Needed: one a year, for a robot's elbow.

- It holds an upright worm shaft below the worm, and ties the link's tube to the side cheek that carries the elbow pivot. The shaft runs on down through it to a gear.
- Datum: the shaft's axis, and the worm's middle as height zero.
- A flanged bush, 15.03 mm outside with a 7.5 mm body, enters from below.
- A ball thrust bearing, 21 mm outside, needs a flat seat at height -32.5, square to the shaft. Thrust: 700 N at most.
- Tube: 38 mm diameter, horizontal, its axis 36.5 mm to one side of the shaft at height -32.
- Cheek: a flat plate, its inner face 16 mm to the other side. Only this block is welded between it and the tube, so the block also carries the elbow's torque, 30 N m at most.
- At height -31 the worm wheel's rim passes 20 mm from the shaft, measured along the tube.

The block bridges from a round tube to a flat cheek, with the shaft between them. It is cut by laser from 10 mm S235, 24 mm wide, which leaves 8 mm to the worm wheel. One end is flat for the cheek. The other is coped to a 19.1 mm radius, so it fits round the tube and can be welded all round. The laser cuts only square through the plate, so the cope is milled.

The bush's 15 mm seat and the thrust bearing's recess, 21.2 mm across and 1.5 mm deep, are finished after welding, because the heat would pull them out of line. The seat is then 8.5 mm deep, so the bush's 7.5 mm body stays clear of the bearing.

The block is weakest beside the bore, where 9 mm of width and 8.5 mm of height are left, a leg of 4.5 mm on each side. The cheek hangs on the block and is no second support: the thrust comes back into it through the pivot. At most that bends the block with 700 x 16 = 11,200 N mm. The elbow's torque twists it as well, with 30,000 / 19.5 = 1,540 N up one leg and down the other.

The stress is highest 4.5 mm from the bore's middle, toward the tube. Each leg is 6 mm wide there, with a section modulus of 6 x 8.5 x 8.5 / 6 = 72 mm³, and bears (11,200 / 2 + 1,540 x 4.5) / 72 = 174 MPa. Mild steel yields at 235 MPa, so the block holds, with about a third in hand.

The part in FreeCAD (millimetres):

```python
"""Elbow block. Z is the shaft's axis, with z = 0 at the block's underside, which is height -41 in the brief; X runs along the tube, Y toward the cheek."""

import FreeCAD as App
import Part
from FreeCAD import Vector

THRUST_BEARINGS = {"F10-18M": (10, 18, 5.5), "F12-21M": (12, 21, 5)}  # bore, outside, height
BUSH_D = 15
TUBE_D = 38
TUBE_R = TUBE_D / 2
ELBOW_RISE = 32
CHEEK_Y = 52.5
WORM_Y = 36.5
BLOCK_T = 10
BLOCK_W = 24
BLOCK_Z = (-31, 21)
COPED_BLOCK_Y, COPE_R = 14.5, TUBE_R + 0.1  # the elbow's lower block is coped to the tube and welded all round
COPE_AT = (-WORM_Y, BLOCK_T - BLOCK_Z[0] - ELBOW_RISE)
WORM_THRUST_D = THRUST_BEARINGS["F12-21M"][1]
RECESS_D, RECESS = WORM_THRUST_D + 0.2, 1.5


def worm_block(inner_y):
    block = Part.makeBox(BLOCK_W, CHEEK_Y - inner_y, BLOCK_T, Vector(-BLOCK_W / 2, inner_y - WORM_Y, 0))
    block = block.makeFillet(2, [e for e in block.Edges if e.BoundBox.ZLength > BLOCK_T / 2])
    bore = Part.makeCylinder(BUSH_D / 2, BLOCK_T + 2, Vector(0, 0, -1))
    recess = Part.makeCylinder(RECESS_D / 2, RECESS + 1, Vector(0, 0, BLOCK_T - RECESS))
    return block.cut(bore).cut(recess)


cope = Part.makeCylinder(COPE_R, BLOCK_W + 2, Vector(-BLOCK_W / 2 - 1, *COPE_AT), Vector(1, 0, 0))
block = worm_block(COPED_BLOCK_Y).cut(cope)

result = block.removeSplitter()
Part.show(result)
```
